- A hand tool packed with a walking toy. It holds three meshed gears in step while a child lays them in an open case, and is then drawn off.
- Datum: the middle gear's axis, on the gears' middle plane.
- Middle gear: hexagon bore 2.58 mm across flats with a 3.2 mm round mouth; its hub ends 7 mm up. Arrows on it show which way to turn it.
- Outer gears: axes 18 mm each side, faces 5.2 mm up, 20 teeth. Each has two through holes, 3 mm at the face and 2.9 mm at the middle, 5.5 mm either side of its axis. All four holes must lie on the line through the three axes.
- Only light finger forces.
- One in each kit, 100,000 a year.

Two pins in each outer gear fix its angle; one pin in the middle gear only needs to carry it, because the teeth and the arrows set its angle. So the jig is a bar with five pins in a row, at 0, ±12.5 and ±23.5 mm.

The outer pins are 2.8 mm thick and slide out easily. At the holes' narrow middle they keep about 0.1 mm of play. Over an 11 mm spacing that lets a gear turn about 0.5° either way, against 18° for a tooth, so the mesh can't slip by one.

The 3.6 mm bar rests on the middle hub. The pins stand 8 mm out from it, so they reach 6.2 mm into the outer gears. The centre pin is 2.4 mm and round, to slip into the hexagon at any angle.

An 18 mm wide tab on the other side is the grip. The jig is moulded in ABS, parted through the axes of its bar and pins.

CAD program (CadQuery, mm):

```python
"""Timing jig."""

import cadquery as cq

PLAY = 0.2  # running, on the diameter
LEAD = 0.3  # lead-in chamfer
CRANK_Y = 18
THROW = 5.5
PEG_HOLE = 3
JIG_BAR_D, JIG_PIN_L, JIG_TAB = 3.6, 8, (18, 8, 1.6)
SHAFT_AF = 2.5


def both_ends(point):
    return [point, (-point[0], point[1])]


def make_timing_jig():
    """Lies in z = 0, with the bar along x and +y up from the gears. The origin is on the bar's axis, 8.8 mm above the brief's datum.
    Its pins point to -y and hold the gears in step: two in each outer gear's holes, and one in the middle gear."""
    reach = CRANK_Y + THROW + JIG_BAR_D / 2 + 0.7
    length, width, thickness = JIG_TAB
    bar = (
        cq.Workplane("YZ")
        .circle(JIG_BAR_D / 2)
        .extrude(reach, both=True)
        .edges("%CIRCLE")
        .fillet(0.8)
    )
    tab = (
        cq.Workplane("XY")
        .box(length, width, thickness, centered=(True, False, True))
        .edges("|Z and >Y")
        .fillet(2.5)
    )
    shaft_pin = (
        cq.Workplane("XZ")
        .circle((SHAFT_AF - 0.1) / 2)
        .extrude(JIG_BAR_D / 2 + JIG_PIN_L)
    )
    pegs = (
        cq.Workplane("XZ")
        .pushPoints(both_ends((CRANK_Y - THROW, 0)) + both_ends((CRANK_Y + THROW, 0)))
        .circle((PEG_HOLE - PLAY) / 2)
        .extrude(JIG_BAR_D / 2 + JIG_PIN_L)
    )
    jig = bar.union(tab).union(shaft_pin).union(pegs)
    return jig.faces("<Y").edges().chamfer(LEAD)


result = make_timing_jig()
```
